The camera of an underwater vehicle tilts in a fork. The part wanted is the watertight body that lies across the fork and holds the tilt motor. Datum is its middle, on the tilt axis.

- Each end takes a screwed cap: a 60.4 mm land with an O-ring, then M60 × 1.5; 15 mm long inside, with a 3 mm head outside. A 1 mm bush flange follows each head.
- The fork is 120.6 mm wide inside.
- The motor needs 65 mm of length, and 9 mm more between it and its cap. Leave at least 5 mm behind it.
- A camera tube, 63 mm outside and 58 mm bore, is welded square to the middle. Leads must pass into it, and a carrier in it is held by one M4 screw.
- 0.5 MPa outside, fresh and sea water, knocks on rock.
- 120 a year.

Two sealed ends, one side branch and hard knocks suggest a piece of steel tube. Stainless steel 316, 63 × 2.5 mm, welds to the camera tube and needs no paint.

The length is 112 mm. The caps take 30, the motor's mounting 9 and the motor 65, which leaves 8 mm behind it. With cap heads and bush flanges it comes to 120 mm, so 0.6 mm of play remains in the fork.

Both ends are turned alike: a lead-in for the O-ring, a 60.5 mm seal bore 6.5 mm deep, then the M60 × 1.5 thread and a relief. At the seal bore 1.25 mm of wall is left, where the pressure gives 0.5 × 31.5/1.25 = 13 MPa. Welding the camera tube on pulls the barrel out of round, so the seal bores are finished in line afterwards.

A 20 mm port for the leads lies 11 mm to one side of the middle, and the carrier's M4 thread 10 mm to the other. Both open inside the camera tube.

The part in CadQuery (millimetres):

```python
"""Cross barrel. Along z; the camera tube stands on +x."""

import cadquery as cq

TUBE_D, TUBE_WALL = 63, 2.5
TUBE_BORE = TUBE_D - 2 * TUBE_WALL
END_THREAD = 60
END_SEAT, END_SEAT_DEPTH, END_THREAD_DEPTH, END_RELIEF_DEPTH = 60.5, 6.5, 17, 20
CROSS_LENGTH = 112
POD_PORT_D = 20
POD_PORT_Y = -11
CARRIER_SCREW_Y = 10


def socket(z, way):
    """Corners of the female end at z, from the mouth inward: lead-in, seal bore, thread and relief."""
    corners = [(END_SEAT + 0.8, 0), (END_SEAT, 1.1), (END_SEAT, END_SEAT_DEPTH), (END_THREAD, END_SEAT_DEPTH), (END_THREAD, END_THREAD_DEPTH),
               (END_THREAD + 0.3, END_THREAD_DEPTH), (END_THREAD + 0.3, END_RELIEF_DEPTH), (TUBE_BORE, END_RELIEF_DEPTH)]
    return [(diameter / 2, z + way * depth) for diameter, depth in corners]


def side_hole(diameter, z, depth):
    """Cutter for a hole into the +x side of the tube."""
    return cq.Workplane("YZ", origin=(TUBE_D / 2, 0, z)).circle(diameter / 2).extrude(-depth)


barrel = (
    cq.Workplane("XZ")
    .polyline([
        (TUBE_D / 2, -CROSS_LENGTH / 2),
        (TUBE_D / 2, CROSS_LENGTH / 2),
        *socket(CROSS_LENGTH / 2, -1),
        *reversed(socket(-CROSS_LENGTH / 2, 1)),
    ])
    .close()
    .revolve(360, (0, 0, 0), (0, 1, 0))
    .cut(side_hole(POD_PORT_D, POD_PORT_Y, 3 * TUBE_WALL))  # for the wires
    .cut(side_hole(4, CARRIER_SCREW_Y, 2 * TUBE_WALL))  # M4, inside the camera tube
)

result = barrel
```
